- A 38 mm cable sleeve runs level past the side of a robot's cast bowl. Between its clamps it can swing inward and rub on the casting. This piece stands between the two, and also offers a place for a cable tie.
- Datum: midway between two M6 threads, 44 mm apart on a level line, 10 deep, in a pad that stands 4 mm proud of the bowl.
- The sleeve's centre runs 55 mm out from the pad's face and about 10 mm above the datum.
- Load: only the sleeve's touch.
- Surroundings: indoors, dusty.
- Quantity: 200 a year.

A guard this lightly loaded can be a flat plate. I take 4 mm S235, laser-cut and painted, held by two M6 screws in 6.6 mm holes.

The sleeve covers the band from 9 mm below the datum to 29 above. The plate runs from 10 below to 37 above at one end and 54 at the other, so the sleeve meets the plate wherever it swings straight in. At 4 mm thick, its face leaves 55 - 19 - 4 = 32 mm to the sleeve at rest.

Plain holes won't do here: M6 cap heads stand 6 mm off that face, within the sleeve's band, and the sleeve rubs on them before it reaches the plate. So both holes have a 90 degree countersink, 13.5 mm across on the sleeve's side, for countersunk M6 x 12 screws that lie flush. It goes (13.5 - 6.6) / 2 = 3.45 mm into the 4 mm plate, and the screws reach 12 - 4 = 8 mm into their threads.

A slot of 6 x 19 mm in the higher end takes the cable tie. There is also a 5 mm hole above it. The plate is 118 mm long. All outer corners are rounded, the upper one at the high end to 32 mm.

CAD program (build123d, mm):

```python
"""Rim plate. The origin is the datum, on the pad's face. Seen from the sleeve's side, y points down and x to the left; z points toward the sleeve."""

import math
from dataclasses import dataclass
from build123d import *

def polar(radius, angle, about=(0, 0)):
    return about[0] + radius * math.cos(math.radians(angle)), about[1] + radius * math.sin(math.radians(angle))


def corners(*points):
    """Rings for belt() that round the corners (u, v, radius) of an anticlockwise polygon."""
    rings = []
    for before, (u, v, radius), after in zip(points[-1:] + points[:-1], points, points[1:] + points[:1]):
        a, b = (Vector(p[0] - u, p[1] - v).normalized() for p in (before, after))
        centre = Vector(u, v) + (a + b).normalized() * (radius / math.sin(math.radians(a.get_angle(b)) / 2))
        rings.append((centre.X, centre.Y, radius if b.cross(a).Z > 0 else -radius))
    return rings


def oblong(u0, v0, u1, v1, radius):
    return corners((u0, v0, radius), (u1, v0, radius), (u1, v1, radius), (u0, v1, radius))


def belt(rings, grow=0):
    """The outline of a belt laid anticlockwise round rings (u, v, radius); it runs behind those of negative radius."""
    if len(rings) == 1:
        return Wire.make_circle(rings[0][2] + grow, Plane((*rings[0][:2], 0)))
    normals = []
    for a, b in zip(rings, rings[1:] + rings[:1]):
        heading = math.atan2(b[1] - a[1], b[0] - a[0])
        normals.append(math.degrees(heading - math.acos((a[2] - b[2]) / math.dist(a[:2], b[:2]))))
    edges = []
    for k, (u, v, radius) in enumerate(rings):
        start, end, after = normals[k - 1], normals[k], rings[(k + 1) % len(rings)]
        sweep = (end - start) % 360 if radius > 0 else -((start - end) % 360)
        arc = [polar(radius + grow, start + sweep * f, (u, v)) for f in (0, 0.5, 1)]
        edges += [Edge.make_three_point_arc(*arc), Edge.make_line(arc[2], polar(after[2] + grow, end, after[:2]))]
    return Wire(edges)


RIM_PLATE_SPOTS = [(-22, 0), (22, 0)]


@dataclass
class Flat:
    rings: list
    thick: float
    holes: list
    tapped: list = ()
    tap: int = 4
    windows: list = ()


RIM_PLATE = Flat(corners((-59, -37, 4), (-15, -37, 8), (0, -54, 10), (59, -54, 32), (59, 10, 6), (-59, 10, 6)), 4,
                 [(30, -44, 5)], windows=[oblong(11, -36, 17, -17, 2)])        # it stands between the bowl and the sleeve, and takes a cable tie
sizes = RIM_PLATE

with BuildPart() as piece:
    extrude(Face(belt(sizes.rings)), amount=sizes.thick, dir=(0, 0, 1))
    for x, y, diameter in [*sizes.holes, *((*spot, sizes.tap) for spot in sizes.tapped)]:
        with Locations((x, y, sizes.thick)):
            Hole(diameter / 2)
    with Locations(*[(*spot, sizes.thick) for spot in RIM_PLATE_SPOTS]):
        CounterSinkHole(6.6 / 2, 13.5 / 2, counter_sink_angle=90)       # the M6 screws lie flush on the sleeve's side
    for window in sizes.windows:
        extrude(Face(belt(window)), amount=sizes.thick, dir=(0, 0, 1), mode=Mode.SUBTRACT)

result = piece.part
```
